At the far end of a recliner drive, 100,000 times a year, one piece has to hold two track profiles in line and carry the free tip of the lead screw. The track's end face is the datum: the profiles together measure 31 × 32 mm with 3 mm corners, from 11.5 mm below the screw's axis to 20.5 mm above, with a slot on each side from −3 to 4 mm; the screw's tip is 8 mm in diameter from 2 to 14 mm inside the track, where the thread begins, and turns at 336 rpm under a few newtons. A steel bracket lies behind, with four 4.2 mm screws passing into the track at (11.3, 8.6), (−10.2, 16) and (±11.4, −7.2), and in a fault the slider, which has a 15 mm bore round the screw, may strike this piece with 1,500 N.

Socket and bearing belong in one piece, so that the screw's tip is centred on the track. I mould it in PA6-GF30, which is stiff and runs well enough under a few newtons.

The socket is 6 mm deep with 0.15 mm play, a 1.9 mm wall and a chamfered mouth. Four small ribs enter the side slots and keep the two profiles apart. The 2 mm floor has 4.7 mm clearance holes and is clamped between track and bracket.

A boss 12.6 mm in diameter rises 12 mm from the floor and stops 2 mm short of the thread. Its blind bore starts at 8.3 mm and opens half a degree outwards, for the core and for entry. The boss fits inside the slider's bore, so the slider strikes the socket's rim. That ring of about 130 mm² then sees 12 MPa, backed by the steel.

The model, in build123d:

```python
"""End cap."""

from math import radians, tan
from build123d import *

DRAFT = 1
FINE_DRAFT = 0.5
LEAD_IN = 0.8
TRACK_W = 31
TRACK_R = 3
RAIL_TOP, RAIL_BOTTOM = 20.5, 4
CHANNEL_TOP = -3
CHANNEL_BOTTOM = -11.5
SIDE_PORT, CORNER_PORT, CHANNEL_PORT = (11.3, 8.6), (-10.2, 16), (11.4, -7.2)
TRACK_SCREWS = [SIDE_PORT, CORNER_PORT, CHANNEL_PORT, (-CHANNEL_PORT[0], CHANNEL_PORT[1])]
TRACK_HOLE = 4.7
SOCKET_PLAY = 0.15
SOCKET_RIB = 1.2
CAP_DEPTH, CAP_FLOOR, CAP_WALL = 6, 2, 1.9
TIP_D, TIP_L, TIP_PLAY, TIP_BOSS = 8, 12, 0.3, 12.6  # plain bearing at the screw's tip
HANGING = (Align.CENTER, Align.CENTER, Align.MAX)


def lean(height, angle=DRAFT):
    """How far a drafted face moves over that height."""
    return height * tan(radians(angle))


def turned(points):
    """Half section, as (radius, z), of a piece that is round about Z."""
    with BuildSketch(Plane.XZ) as section:
        Polygon(*points, align=None)
    return section.sketch


def track_outline(grow, plane=Plane.XY):
    """Rail and channel as one rounded rectangle, larger all round by grow."""
    with BuildSketch(plane) as outline:
        with Locations((0, (RAIL_TOP + CHANNEL_BOTTOM) / 2)):
            RectangleRounded(TRACK_W + 2 * grow, RAIL_TOP - CHANNEL_BOTTOM + 2 * grow, TRACK_R + grow)
    return outline.sketch


def track_socket(depth, wall, floor):
    """A cup for the track's end, which seats on z = 0; four ribs enter the slots."""
    with BuildPart() as cup:
        extrude(track_outline(SOCKET_PLAY + wall, Plane.XY.offset(-floor)), depth + floor, taper=FINE_DRAFT)
        with BuildPart(mode=Mode.SUBTRACT):
            extrude(track_outline(SOCKET_PLAY), depth, taper=-FINE_DRAFT)
            extrude(track_outline(0, Plane.XY.offset(depth - LEAD_IN)), LEAD_IN, taper=-45)
            with BuildSketch():
                with Locations((0, (RAIL_BOTTOM + CHANNEL_TOP) / 2)), GridLocations(TRACK_W, RAIL_BOTTOM - CHANNEL_TOP - 2 * SOCKET_PLAY - SOCKET_RIB, 2, 2):
                    Rectangle(2, SOCKET_RIB)
            extrude(amount=4, taper=DRAFT, mode=Mode.SUBTRACT)
        with Locations(*TRACK_SCREWS):
            Cylinder(TRACK_HOLE / 2, floor, align=HANGING, mode=Mode.SUBTRACT)
    return cup.part


with BuildPart() as cap:
    add(track_socket(CAP_DEPTH, CAP_WALL, CAP_FLOOR))
    with BuildSketch():
        Circle(TIP_BOSS / 2)
    extrude(amount=TIP_L, taper=DRAFT)
    bore = (TIP_D + TIP_PLAY) / 2
    revolve(turned([(0, 0), (bore, 0), (bore + lean(TIP_L, FINE_DRAFT), TIP_L - 0.6), (bore + 0.7, TIP_L), (0, TIP_L)]), mode=Mode.SUBTRACT)

result = cap.part
```
